A robot joint needs a ring that holds its crossed roller bearing in the housing and carries the output's lip seal. Take the front face of the bearing's outer ring as datum. That ring is 65 mm outside and 52.5 inside, and stands 0.15 proud of the housing's face around it. The housing's recess is 86 across and ends 6 above the datum; nothing may stand higher, because the next link turns 1 mm further out. A 56 mm output flange turns through the middle, and its seal is 62 x 4. Six M3 screws, tightened to 3.5 kN, pass the housing on an 80 mm circle into the link behind. The bearing sees a tilting moment of up to 90 N m, and grease must stay inside. We need 400 a year.

The ring has to press on the bearing first, so its underside is flat, and the bearing's 0.15 mm of stand-out takes the clamp until the rim bends down to the housing. The tilting moment adds at most 4 x 90 / (6 x 0.08) = 750 N to a screw, well below its 3.5 kN.

Everything is round except the screw holes, so I turn it from 6061 tube, drill it in a jig and anodise it. The outside is 85.96 mm, 0.04 under the recess. The rim is 3 mm thick: with a 3 mm screw head on top it ends exactly at the 6 mm limit. Inside the heads, which begin at 74.5, the ring rises to the full 6 mm with a diameter of 74. That gives the seal a seat 62 across and 4.5 deep. Below it a lip 1.5 thick stops the seal and presses on the bearing; its 57 mm bore clears the turning flange by 0.5 all round.

CAD program (FreeCAD, mm):

```python
"""Bearing cap 20."""

import math
import FreeCAD as App
import Part
from FreeCAD import Vector

CLEAR = {3: 3.4}
EDGE = 0.3
SLIP = 0.04  # play of a pilot, and of a pair of dowels that clock a piece on it


class Cartridge:
    """One size of joint. Z is its axis, from the seat on the link toward the output."""

    cap = 3

    def __init__(self, band, screws, flange):
        self.flange = flange
        start = 90 - 180 / screws
        self.lip = band - 2 if screws == 6 else band - 6
        self.bolts = circle_of(self.lip - 6, screws, start)


def polar(radius, angle):
    return radius * math.cos(math.radians(angle)), radius * math.sin(math.radians(angle))


def circle_of(diameter, count, start=0):
    return [polar(diameter / 2, start + 360 * k / count) for k in range(count)]


SIZE_20 = Cartridge(band=88, screws=6, flange=56)


def half_section(*corners):
    """The section of a turned piece, from corners (diameter, z) or (diameter, z, chamfer)."""
    corner_points = [Vector(c[0] / 2, 0, c[1]) for c in corners]
    points = []
    for i, corner in enumerate(corners):
        p = corner_points[i]
        if len(corner) == 3:
            before = corner_points[i - 1]
            after = corner_points[(i + 1) % len(corners)]
            points.append(p + (before - p).normalize() * corner[2])
            points.append(p + (after - p).normalize() * corner[2])
        else:
            points.append(p)
    return Part.Face(Part.makePolygon(points + [points[0]]))


def drill(shape, points, d, depth, z):
    """Plain holes down from height z."""
    return shape.cut([Part.makeCylinder(d / 2, depth, Vector(x, y, z - depth)) for x, y in points])


def make_bearing_cap(j):
    """Clamps the output bearing's split ring and holds the lip seal."""
    d, seal = j.lip - SLIP, j.flange + 6
    section = half_section((j.flange + 1, 0), (d, 0, EDGE), (d, j.cap), (j.lip - 12, j.cap), (j.lip - 12, 2 * j.cap), (seal, 2 * j.cap, EDGE),
                           (seal, 1.5), (j.flange + 1, 1.5))
    cap = section.revolve(Vector(0, 0, 0), Vector(0, 0, 1), 360)
    return drill(cap, j.bolts, CLEAR[3], j.cap, j.cap)


result = make_bearing_cap(SIZE_20)
Part.show(result)
```
